This duct makes two fans in our bench chiller draw air through the heat sinks, not round them, and carries two boards. Dimensions are mm from the sinks' centre: x towards the air inlet, y back, z up.

Sinks: x ±60, y ±64.5, z ±124. They hang mainly on the inlet plate at x 60; a post ends at x −77, y 13.75, z −6: flush M3 screw.
Fans: 114 bore, seated at x −78.5, z −66.5 and 54.5. Their tray: M3 in front, x −68.5, z −96 and 84; guide posts y 45, z −128.9 and 116.9.
Floor: z −154.5; M3 at x −88, y ±27.
Boards: in front, 100 × 70 pattern, centred x −6.5, z 70 and −27. They and the supplies behind need some filtered air.
Wire tray: M3 at z 118.5, front x −67.5 and 35.5, rear −67.5.
Cable tie mounts: eleven, pushed into 4.8 holes, their barbs in the gaps between the fin packs. Front: x −40.5, z −117.5; x 53.5, z 23.5 and 70.5. Rear: x −56.5 and −28.5, each at z −70.5 and 23.5; x −36.5, z 70.5; x 15.5, z −117.5; x 50.5, z −117.5 and −70.5.
Film closes top and bottom. 2,000 yearly.

Air that slips past the fins cools nothing, so the duct fits closely: its two legs run 0.5 mm outside the fins and stop 0.5 mm short of the inlet plate.

I make it from two laser-cut blanks of 1.5 mm 5052-H32 aluminium; cutting and bending them needs no dedicated tool at 2,000 a year. It stays uncoated. From one blank, a press brake cannot close this U: inside, the legs are 136.5 mm deep but only 130 mm apart, so at the second bend the first leg's edge comes 4.6 mm past the punch's centre line and strikes it. So the rear leg is divided at x −47, 7 mm from the nearest hole: its 30 mm stub is bent first, the front leg next, with the stub's edge 71 mm clear of that line, and the rest is TIG-welded on and dressed flush on both faces, as the fins stand 0.5 mm inside the seam and the wire tray's rear flange passes 0.15 mm outside it. The seam is 248 mm long, and needs a jig with a chill bar to hold the leg flat.

The web stands 17 mm behind the fins, where air from the sinks' whole height can turn towards the two fans. Its holes match the fans' 114 mm bore and lie 121 mm apart, so 7 mm of sheet remains between them. At the post's screw, 13.75 mm off centre, the strip has widened to 10.4 mm, enough for a 5.5 mm countersink. Below, the web folds outward into a foot on the floor.

Six slots, two in the front leg and four in the rear, lead filtered air past boards and supplies and back in. Holes of 4.2 mm take clinched nuts and standoffs.

CAD program (FreeCAD, mm):

```python
"""Shroud. The duct from the inlet plate to the fans; it carries the boards"""

import FreeCAD as App
import Part
from FreeCAD import Vector

DOWN, LEFT, RIGHT, FRONT, BACK = (0, 0, -1), (-1, 0, 0), (1, 0, 0), (0, -1, 0), (0, 1, 0)
BOTH = (-1, 1)
T, BEND_R = 1.5, 1.5
BEND = T + BEND_R
M3_CLEAR = 3.4
M3_CLINCH = 4.2
FLUSH_HEAD = 5.5  # countersink for small-head M3 screws, which leaves a land in the sheet
STANDOFF_H = 8
HALF_W, BOTTOM = 98, 4
BASE_T = 2
BASE_Z = BOTTOM + T
FLOOR = BASE_Z + BASE_T
FAN_Y = 92
MID_Z = 156
FAN_PITCH = 121
FAN = 120
FAN_T = 38
FAN_BORE = 114
FAN_PLAY = 0.3
PLENUM = 17
EAR_L = 53
EAR_Z = 90
FILTER_T = 8
MODULE_T = 4
MODULE_PITCH = 47
MODULE_ROWS = 5
SINK_L = 120
SINK_H = 248
SINK_T = 7.5
FIN_H = 47
FIN_L = SINK_L
PLATE_T = 12
SINK_END = -SINK_L / 2
WEB_X = SINK_END - PLENUM
SINK_FACE = PLATE_T / 2 + MODULE_T
CORE_X, CORE_Z = HALF_W - FILTER_T - T - FIN_L / 2, MID_Z + 6  # the sinks' centre stands 6 above the fans' middle, to leave room for a hose below
SHROUD_HALF = SINK_FACE + SINK_T + FIN_H + 0.5
SHROUD_L = PLENUM + FIN_L - 0.5
FOOT_W = 70
FOOT_LEG = 15
MODULE_ZS = [(k - (MODULE_ROWS - 1) / 2) * MODULE_PITCH for k in range(MODULE_ROWS)]
BOLT_ZS = [(k - MODULE_ROWS / 2) * MODULE_PITCH for k in range(MODULE_ROWS + 1)]
BLEEDS = [(-1, 42, MODULE_ZS[0], 24, 34), (-1, -28, BOLT_ZS[3], 50, 8),
          *[(1, 39, z, 30, 34) for z in MODULE_ZS[1:3]], *[(1, 30, z, 50, 7) for z in BOLT_ZS[4:]]]
BOARD_HOLES = (100, 70)
BOARD_X = 22
CONTROL_Z = 232
POWER_Z = 135
POWER_PLUGS = {"modules": (-34, -33)}
TRAY_SCREW_Z = 280.5
TRAY_PLAY = 0.15
MOUNT_HOLE = 4.8


def at(point, z_dir):
    x, z = Vector(*(BACK if z_dir[0] else RIGHT)), Vector(*z_dir)
    return App.Placement(Vector(*point), App.Rotation(x, z.cross(x), z, "ZXY"))


def pos(x, y, z=0):
    return App.Placement(Vector(x, y, z), App.Rotation())


def corners(w, h):
    return [pos(a * w / 2, b * h / 2) for a in BOTH for b in BOTH]


def behind(places, depth):
    """The same axes seen from the far side, depth further in."""
    turn = App.Rotation(Vector(1, 0, 0), 180)
    return [p * App.Placement(Vector(0, 0, -depth), turn) for p in places]


def within(frame, places):
    return [frame.inverse() * p for p in places]


CORE = pos(CORE_X, FAN_Y, CORE_Z)
FAN_X = CORE_X + WEB_X - T
FANS = [at((FAN_X, FAN_Y, MID_Z + s * FAN_PITCH / 2), LEFT) for s in BOTH]
FAN_TRAY = at((FAN_X - FAN_T, FAN_Y, MID_Z), LEFT)
CONTROL, POWER = (at((BOARD_X, FAN_Y - SHROUD_HALF - STANDOFF_H, z), FRONT) for z in (CONTROL_Z, POWER_Z))
FRONT_WALL = FAN_Y - SHROUD_HALF - T
REAR_WALL = FAN_Y + SHROUD_HALF + T
LANES = [CORE_Z + z for z in BOLT_ZS]
PUMP_LANE = -28
SENSOR_LANE = -13
POWER_LANE = 82
EARTH_LANE = 79
PUSHED = {"modules": at((BOARD_X + POWER_PLUGS["modules"][0], FRONT_WALL, LANES[0]), FRONT),
          **{f"48V {k}": at((POWER_LANE, FRONT_WALL, z), FRONT) for k, z in ((2, LANES[4]), (3, LANES[3]))},
          **{f"pump {k}": at((PUMP_LANE, REAR_WALL, z), BACK) for k, z in ((1, LANES[1]), (2, LANES[3]))},
          "sensors 1": at((44, REAR_WALL, LANES[0]), BACK),
          **{f"sensors {k}": at((x, REAR_WALL, z), BACK)
             for k, x, z in ((2, 0, LANES[1]), (3, 0, LANES[3]), (4, SENSOR_LANE + 5, LANES[4]))},
          **{f"earth {k}": at((EARTH_LANE, REAR_WALL, z), BACK) for k, z in ((1, LANES[0]), (2, LANES[1]))}}
CORE_POST = CORE * at((0, SINK_FACE, 0), BACK) * at((SINK_END, CORE_Z - MID_Z, SINK_T / 2), LEFT)
FLUSH = [CORE_POST * pos(0, 0, PLENUM + T)]
PAN = {"shroud": [at((CORE_X + WEB_X - 11, FAN_Y + s * (FOOT_W / 2 - 8), BASE_Z), DOWN) for s in BOTH],
       "fan tray": [FAN_TRAY * at((-SHROUD_HALF - 2 * T, s * EAR_Z, 5 - EAR_L), LEFT) for s in BOTH],
       "wire tray": [at((x, FAN_Y + s * (SHROUD_HALF + 2 * T + TRAY_PLAY), TRAY_SCREW_Z), (0, s, 0))
                     for x, s in ((-39, -1), (64, -1), (-39, 1))]}
NUTS = behind(PAN["shroud"], T + BASE_T) + behind(PAN["fan tray"], 2 * T) + behind(PAN["wire tray"], 2 * T + TRAY_PLAY)
FAN_GUIDES = [at((FAN_X + T, FAN_Y + 45, MID_Z + s * ((FAN + FAN_PITCH + M3_CLINCH) / 2 + FAN_PLAY)), LEFT) for s in BOTH]
STANDOFFS = [b * pos(0, 0, -STANDOFF_H) * p for b in (CONTROL, POWER) for p in corners(*BOARD_HOLES)] + FAN_GUIDES


def slab(w, h, r, thickness):
    box = Part.makeBox(w, h, thickness, Vector(-w / 2, -h / 2, 0))
    return box.makeFillet(r, [e for e in box.Edges if e.BoundBox.ZLength > thickness / 2])


def flange(edge, out, toward, width, leg):
    """A bend and its straight leg. edge: the middle of the sheet's edge, on the inside of the bend."""
    out, toward = Vector(*out), Vector(*toward)
    place = App.Placement(Vector(*edge) + toward * BEND_R, App.Rotation(-toward, out, out.cross(toward), "ZXY"))
    base = Vector(0, 0, -width / 2)
    bend = Part.makeCylinder(BEND, width, base, Vector(0, 0, 1), 90).cut(Part.makeCylinder(BEND_R, width, base))
    straight = Part.makeBox(leg, T, width, Vector(-leg, BEND_R, -width / 2))
    return bend.fuse(straight).transformed(place.toMatrix())


def hole(place, d):
    """A hole through the sheet, placed on either of its faces."""
    return Part.makeCylinder(d / 2, 2 * T, Vector(0, 0, -T)).transformed(place.toMatrix())


def countersunk_hole(place):
    down = Vector(0, 0, -1)
    shank = Part.makeCylinder(M3_CLEAR / 2, T, Vector(0, 0, 0), down)
    head = Part.makeCone(FLUSH_HEAD / 2, M3_CLEAR / 2, (FLUSH_HEAD - M3_CLEAR) / 2, Vector(0, 0, 0), down)
    return shank.fuse(head).transformed(place.toMatrix())


half, low = SHROUD_HALF - BEND_R, FLOOR + BEND - CORE_Z
web = Part.makeBox(T, 2 * half, SINK_H / 2 - low, Vector(WEB_X - T, -half, low))
# So deep a U strikes the brake's punch: from x = -47 on, the rear leg is a second blank, welded on and dressed flush
flanges = [flange((WEB_X, s * half, 0), (0, s, 0), RIGHT, SINK_H, SHROUD_L - BEND_R) for s in BOTH]
flanges.append(flange((WEB_X - T, 0, low), DOWN, LEFT, 2 * half, FOOT_LEG))
part = web.multiFuse(flanges).removeSplitter()

cuts = [slab(w, h, 2, T).transformed(at((x, s * SHROUD_HALF, z), (0, s, 0)).toMatrix()) for s, x, z, w, h in BLEEDS]
for places, d in ((FANS, FAN_BORE), (NUTS + STANDOFFS, M3_CLINCH), (PUSHED.values(), MOUNT_HOLE)):
    cuts += [hole(p, d) for p in within(CORE, places)]
cuts += [countersunk_hole(p) for p in within(CORE, FLUSH)]

result = part.cut(cuts)
Part.show(result)
```
